A 200 W servo motor drives a robot's elbow by a toothed belt, and this part holds the motor in the upper arm and lets the belt be tensioned. Positions are from the motor's axis, with the belt running upward, 7° toward +x. The motor has a 60 mm square flange, a 50 mm pilot 3 mm high and four M4 clearance holes on a 70 mm circle; it weighs 1.2 kg. The arm offers three pads with M4 threads, at (−26, 40), (16, 40) and (−38, 0) mm. The flange's face must lie in the plane of those pads, with the motor's body sunk into the arm. The belt runs 19.5 mm above that plane and loads the shaft with up to 100 N. The motor must shift about 2 mm each way along the belt. Make it for 400 arms a year.

Since flange and pads share one plane, a flat plate across both does the job: the motor is drawn up against its underside, and the same face rests on the pads. It is laser-cut from 4 mm S235, tapped in a jig and blackened.

The motor hangs to one side of its feet, so the plate works as a bracket. The belt pulls 17.5 mm above the plate's middle, which makes 100 × 17.5 = 1750 N mm. Across the two upper slots 46 mm of width is left, so the stress is 1750 / (46 × 4² / 6) = 14 MPa. The same 4 mm gives the motor's M4 screws nearly six turns of thread.

Three upright slots, 4.5 × 8.5 mm, give the 2 mm each way. The 50.3 mm hole takes the pilot. The outline reaches out only where a pad needs it.

CAD program (build123d, mm):

```python
"""J3 plate."""

import math
from collections import namedtuple
from build123d import *

UPPER_ARM = 270
LEAD = 0.5  # lead-in chamfers
PITCH = {2: 0.4, 2.5: 0.45, 3: 0.5, 4: 0.7, 5: 0.8, 6: 1, 8: 1, 10: 1, 12: 1, 20: 1.5}
CLEAR = {2.5: 2.9, 3: 3.4, 4: 4.5, 5: 5.5, 6: 6.6, 8: 9}
Motor = namedtuple("Motor", "watts side stator brake_d brake encoder_d encoder flange pilot_d pilot pcd screw shaft_d shaft grams")
MOTOR_400 = Motor(400, 60, 54, 52, 26, 44, 26, 7, 50, 3, 70, 4, 14, 25, 1600)
MOTOR_200 = MOTOR_400._replace(watts=200, stator=38, grams=1200)
Belt = namedtuple("Belt", "big small teeth width")
J3_BELT = Belt(44, 44, 145, 9)
BELT_PITCH = 3
SLOT_TRAVEL = 4  # of the motor plates, to tension the belts
J3_MOTOR_X = -19
SIDES = {"+X": (1, 0, 0), "-X": (-1, 0, 0), "+Y": (0, 1, 0), "-Y": (0, -1, 0), "+Z": (0, 0, 1), "-Z": (0, 0, -1)}


def point(axis, at, level):
    """The point at `level` on an axis; `at` holds its other two coordinates, in order."""
    return Vector({"X": (level, *at), "Y": (at[0], level, at[1]), "Z": (*at, level)}[axis[-1]])


def on(side, at, level):
    """A place whose z looks to `side`."""
    return Plane(point(side, at, level), x_dir=point(side, (1, 0), 0), z_dir=SIDES[side]).location


def sign(side):
    return 1 if side[0] == "+" else -1


def arc(centre, r, *angles):
    return [(centre[0] + r * math.cos(math.radians(a)), centre[1] + r * math.sin(math.radians(a))) for a in angles]


def ring(pcd, count, centre=(0, 0), start=0):
    return arc(centre, pcd / 2, *(start + 360 * k / count for k in range(count)))


def grid(size, centre=(0, 0)):
    return [(centre[0] + i * size[0] / 2, centre[1] + j * size[1] / 2) for i, j in ((1, 1), (-1, 1), (-1, -1), (1, -1))]


def rounded(points, r=0):
    """A flat outline through the corners, rounded by r."""
    face = Face(Wire.make_polygon([(*p, 0) for p in points]))
    return face.fillet_2d(r, face.vertices()) if r else face


def pad(size, centre=(0, 0), r=0):
    return rounded(grid(size, centre), r)


def disc(d, centre=(0, 0)):
    return Face(Wire.make_circle(d / 2, Plane((*centre, 0))))


def laid(face, axis, level):
    """A flat outline, stood square to an axis at `level`."""
    return {"X": Plane.YZ.offset(level), "Y": Plane.XZ.offset(-level), "Z": Plane.XY.offset(level)}[axis[-1]].location * face


def prism(face, axis, a, b):
    return Solid.extrude(laid(face, axis, a), point(axis, (0, 0), b - a))


def turned(profile):
    """The solid of a (radius, z) outline about z."""
    return Solid.revolve(Plane.XZ.location * rounded(profile), 360, Axis.Z)


Flat = namedtuple("Flat", "name side top floor outline", defaults=[None])
Seat = namedtuple("Seat", "name side top floor d at fit mouth island", defaults=[(0, 0), False, None, 0])
Holes = namedtuple("Holes", "name side top kind d depth spots through jig", defaults=[False, False])


def tap_drill_depth(holes):
    return holes.depth + (0.5 if holes.through else 3 * PITCH[holes.d])


def cutters(feature):
    """The solids that a machined feature takes away."""
    f, axis, s = feature, feature.side[1], sign(feature.side)
    if isinstance(f, Flat):
        return [prism(f.outline or pad((800, 800)), axis, f.floor, f.top + s)]
    if isinstance(f, Seat):
        r, deep = f.d / 2, abs(f.top - f.floor) + 1
        lead = [(r, abs(f.mouth - f.floor) - LEAD), (r + LEAD, abs(f.mouth - f.floor)), (r + LEAD, deep)] if f.mouth is not None else [(r, deep)]
        return [on(f.side, f.at, f.floor) * turned([(f.island / 2, 0), (r, 0), *lead, (f.island / 2, deep)])]
    r, tip = f.d / 2, math.tan(math.radians(20))
    if f.kind == "tap":
        core, deep = (f.d - PITCH[f.d]) / 2, tap_drill_depth(f)
        end = [(r, -deep), (0, -deep)] if f.through else [(r, -f.depth), (core, -f.depth), (core, -deep), (0, -deep - core * tip)]
    elif f.kind == "countersink":
        end = [(r, 0), (0, -r)]
    else:
        end = [(r, -f.depth), (0, -f.depth - (0 if f.through or f.kind in ("counterbore", "gap") else r * tip))]
    tool = turned([(0, 0.2), (r, 0.2), *end])
    return [on(f.side, at, f.top) * tool for at in f.spots]


def machine(features):
    """Cuts the features into the part that is being built."""
    for stage in (Flat, Seat, Holes):
        if tools := [tool for f in features if isinstance(f, stage) for tool in cutters(f)]:
            add(tools, mode=Mode.SUBTRACT, clean=False)


def pitch_r(teeth):
    return teeth * BELT_PITCH / (2 * math.pi)


def centres(belt):
    """The distance between a belt's two pulleys."""
    r1, r2, c = pitch_r(belt.big), pitch_r(belt.small), belt.teeth * BELT_PITCH / 3
    for _ in range(20):
        a = math.asin((r1 - r2) / c)
        c = (belt.teeth * BELT_PITCH - r1 * (math.pi + 2 * a) - r2 * (math.pi - 2 * a)) / (2 * math.cos(a))
    return c


J3_MOTOR = (J3_MOTOR_X, UPPER_ARM - math.sqrt(centres(J3_BELT) ** 2 - J3_MOTOR_X ** 2))
J3_PLATE_SCREWS = [(J3_MOTOR[0] + x, J3_MOTOR[1] + z) for x, z in ((-26, 40), (16, 40), (-38, 0))]


def slot(at, width, turn=0):
    return Pos(*at) * Rot(0, 0, turn) * pad((width + SLOT_TRAVEL, width), r=width / 2 - 0.01)


def from_motor(spots, motor):
    return [(u - motor[0], v - motor[1]) for u, v in spots]


def motor_plate_outline(outline, motor, spots, m, turn):
    """A plate round a motor's pilot, with a slot at each of its screws."""
    return (outline - disc(motor.pilot_d + 0.3) - [slot(at, CLEAR[m], turn) for at in spots]).faces()[0]


def motor_plate_cuts(motor, thickness):
    return [Holes("motor", "+Z", thickness, "tap", motor.screw, thickness, ring(motor.pcd, 4, start=45), True, True)]


def j3_plate_outline():
    outline = rounded([(-24, -30), (24, -30), (30, -24), (30, 24), (22.5, 32), (22.5, 48), (-32.5, 48), (-32.5, 15), (-44, 8), (-44, -8), (-30, -16), (-30, -24)], 2)
    return motor_plate_outline(outline, MOTOR_200, from_motor(J3_PLATE_SCREWS, J3_MOTOR), 4, 90)


def j3_plate_cuts():
    return motor_plate_cuts(MOTOR_200, 4)


face = j3_plate_outline()
thickness = 4
features = j3_plate_cuts()

with BuildPart() as sheet:
    extrude(face, amount=thickness, dir=(0, 0, 1))
    machine(features)

result = sheet.part
```
